The skirt's docking half closes the lower body of a round indoor robot; 1,500 a year. Heights are from the floor, radii from the robot's axis.

- **Side brackets:** flat steel, one on each side, where this half meets the other. Their outer faces stand 245.5 mm from the axis at height 80 and lean inward by 7.8 degrees. M4 threads, square to the face, lie 15 mm from the joint at heights 87, 162 and 237. Adhesive caps, 13.6 × 1.5 mm, hide the screws.
- **Charging contacts:** 39 × 12 mm with round ends, at heights 81 and 106, out to 256 mm. Their block is 66 mm wide, with its face at 240 mm and its top at height 115.5.
- **Infrared window:** 150.8 × 34.8 × 1.9 mm with round ends, flush at height 170.
- **Above:** body shells end at 266.5.
- **Inside:** the tyres reach a radius of 240, and the bottom plate 242 at heights 40 to 48.

It takes knocks from luggage. Keep 35 mm off the floor.

A large curved skin with recesses suits injection moulding in ABS, with a 3 mm wall. It runs from height 40 to 264.75 and is widest, 250 mm in radius, at height 80. Above that it follows the brackets' lean.

A plain cone would foul the contact block: at height 115.5 its inside lies at radius 242.2, and the block's corners stand at 242.3. So the wall grows an upright pad there, with its inside at 247. Two slots in the pad clear the contacts by 0.6 mm all round.

The infrared window lies in a 2 mm recess round a 136 × 20 mm opening, which leaves a ledge 8 mm wide to bond it to.

At the screws, the wall thickens to 4 mm with a flat back that bears on the bracket. Cap recess and countersink together reach 3.4 mm under the skin there, so 3 mm would break through. These seats face sideways while the mould opens toward the dock, so each side has a slide. The gate is at the hem, out of sight.

The cap recesses lie square to the brackets, but the skin curves away from the joint. So a 1.5 mm cap would stand up to 0.9 mm proud at its far edge, where luggage can catch and peel it. Recesses 0.9 mm deeper would take the countersinks to 4.3 mm, through the 4 mm wall. So the caps' designer is asked to cut them from sheet 0.5 mm thick, adhesive included, which lies under the skin all round: by about 0.1 mm at the far edge and 1 mm at the edge near the joint.

The part in CadQuery (millimetres):

```python
"""Front skirt."""

import cadquery as cq
from math import radians, sqrt, tan

BASE_R, CREASE_Z = 250, 80
HEM_R, HEM_Z = 247, 40
SEAM_Z, BEAD_Z = 265, 247
WAIST_R, WAIST_Z, WAIST_ARC = 206, 545, 2100
WALL, SEAM_GAP = 3, 0.5
BLEND = 2
CAP_D = 14
CAP_SINK = 1.6  # at the edge away from the joint, the curved skin leaves room for a 0.5 cap
CAP_Y = 15
CAP_ZS = (87.5, 162.5, 237.5)
CAP_PAD = 4.5
OBLONG, OBLONG_Z, OBLONG_T = (152, 36), 170, 2
PAD_TOP_Z, PAD_TOP_W, PAD_FOOT_W, PAD_CORNER = 121, 86, 104, 12
CONTACT = (39, 12)
CONTACT_ZS = (81, 106)
SKIRT_BRACKET_W = 44
SIDES = (-1, 1)
FAR = 600
CLEAR = {2: 2.4, 3: 3.4, 4: 4.5, 5: 5.5, 6: 6.6, 8: 9}  # ISO 273 medium


def front(y):
    """The workplane at y with coordinates (x, z); it looks toward -y."""
    return cq.Workplane("XZ", origin=(0, y, 0))


def waist_r(z):
    return WAIST_R + WAIST_ARC - sqrt(WAIST_ARC**2 - (z - WAIST_Z) ** 2)


SKIRT_LEAN = (BASE_R - waist_r(SEAM_Z)) / (SEAM_Z - CREASE_Z)


def skirt_r(z):
    return BASE_R - SKIRT_LEAN * (z - CREASE_Z)


def hem_r(z):
    return HEM_R + (BASE_R - HEM_R) * (z - HEM_Z) / (CREASE_Z - HEM_Z)


def cap_seat(sx, y, z, depth=0):
    """The workplane of a skirt screw, parallel to the skin at the joint and so far under it; it looks outward."""
    plane = cq.Plane(origin=(sx * skirt_r(z), y, z), xDir=(0, 1, 0), normal=(sx, 0, SKIRT_LEAN))
    return cq.Workplane(plane).workplane(offset=-depth)


def turned(outline):
    """A closed outline of (r, z) revolved about z."""
    return cq.Workplane("YZ").polyline(outline).close().revolve(360, (0, 0, 0), (0, 1, 0))


def stadium(size, z, grow=0):
    """An oblong bar through the front of the skirt."""
    return front(-200).center(0, z).slot2D(size[0] + 2 * grow, size[1] + 2 * grow).extrude(60)


def skirt_cone(depth=0, z0=0, z1=SEAM_Z + 40):
    return turned([(0, z0), (hem_r(z0) - depth, z0), (BASE_R - depth, CREASE_Z), (skirt_r(z1) - depth, z1), (0, z1)])


def pad_outline(depth, grow=0):
    """The outline of the contact pad, with every side moved outward by grow."""
    top, foot = PAD_TOP_W / 2 - depth, PAD_FOOT_W / 2 - depth
    top_z = PAD_TOP_Z - depth
    slope = (foot - top) / (top_z - CREASE_Z)
    side = grow * sqrt(1 + slope**2)
    top += side - grow * slope
    foot += side + grow * slope
    z0, z1 = CREASE_Z - grow, top_z + grow
    return (
        cq.Sketch()
        .polygon([(-foot, z0), (foot, z0), (top, z1), (-top, z1), (-foot, z0)])
        .vertices(">Y")
        .fillet(PAD_CORNER - depth + grow)
        .reset()
    )


def contact_pad(depth=0):
    """The upright pad of the charging contacts, which grows out of the skirt's crease."""
    back = pad_outline(depth, 20 * tan(radians(25))).moved(cq.Location((0, 0, -20)))
    drum = cq.Workplane("XY", origin=(0, 0, CREASE_Z)).circle(BASE_R - depth).extrude(OBLONG_Z - CREASE_Z)
    pad = front(-BASE_R - 1).placeSketch(pad_outline(depth), back).loft().intersect(drum)
    if not depth:
        pad = (
            pad.faces("%CYLINDER")
            .edges()
            .filter(lambda e: e.Center().z > CREASE_Z + 1)
            .fillet(2 * BLEND)
        )
    return pad


def skirt_form():
    """The skirt as a solid, with the groove under its top edge, the pad and the infrared window's recess."""
    r = skirt_r(BEAD_Z)
    groove = turned([(r - 0.6, BEAD_Z), (r + 2, BEAD_Z - 1.6), (r + 2, BEAD_Z + 2.2)])
    recess = stadium(OBLONG, OBLONG_Z).cut(skirt_cone(OBLONG_T))
    return skirt_cone().cut(groove).union(contact_pad()).cut(recess)


def skirt_core():
    """The space inside the skirt."""
    core = skirt_cone(WALL).union(contact_pad(WALL))
    core = core.cut(stadium(OBLONG, OBLONG_Z, 2).cut(skirt_cone(OBLONG_T + 2)))
    for sx in SIDES:  # flats that bear on the skirt brackets
        for z in CAP_ZS:
            seat = cap_seat(sx, -SKIRT_BRACKET_W / 2, z, CAP_PAD)
            origin = seat.plane.origin
            flat = seat.rect(80, 16).extrude(8).rotate(origin, origin + cq.Vector(0, 0, 1), -sx * 0.6)
            core = core.cut(flat)
    return core


def cap_pocket(seat, reach=5):
    """A cap's recess and the countersunk hole under it."""
    plane = cq.Plane(origin=seat.origin, xDir=seat.xDir, normal=seat.yDir * -1)
    return (
        cq.Workplane(plane)
        .polyline(
            [
                (0, reach),
                (CAP_D / 2, reach),
                (CAP_D / 2, -CAP_SINK),
                (CLEAR[4], -CAP_SINK),
                (CLEAR[4] / 2, -CAP_SINK - CLEAR[4] / 2),
                (CLEAR[4] / 2, -CAP_PAD - 0.2),
                (0, -CAP_PAD - 0.2),
            ]
        )
        .close()
        .revolve(360, (0, 0, 0), (0, 1, 0))
    )


def skirt_half():
    room = (
        cq.Workplane("XY")
        .box(2 * FAR, FAR - SEAM_GAP / 2, SEAM_Z - SEAM_GAP / 2 - HEM_Z, centered=(True, False, False))
        .translate((0, -FAR, HEM_Z))
    )
    half = skirt_form().intersect(room).cut(skirt_core())
    for sx in SIDES:
        for z in CAP_ZS:
            half = half.cut(cap_pocket(cap_seat(sx, -CAP_Y, z).plane))
    return half


def make_front_skirt():
    skirt = skirt_half().cut(stadium(OBLONG, OBLONG_Z, -8))
    for z in CONTACT_ZS:
        skirt = skirt.cut(stadium(CONTACT, z, 0.6))
    return skirt


result = make_front_skirt()
```
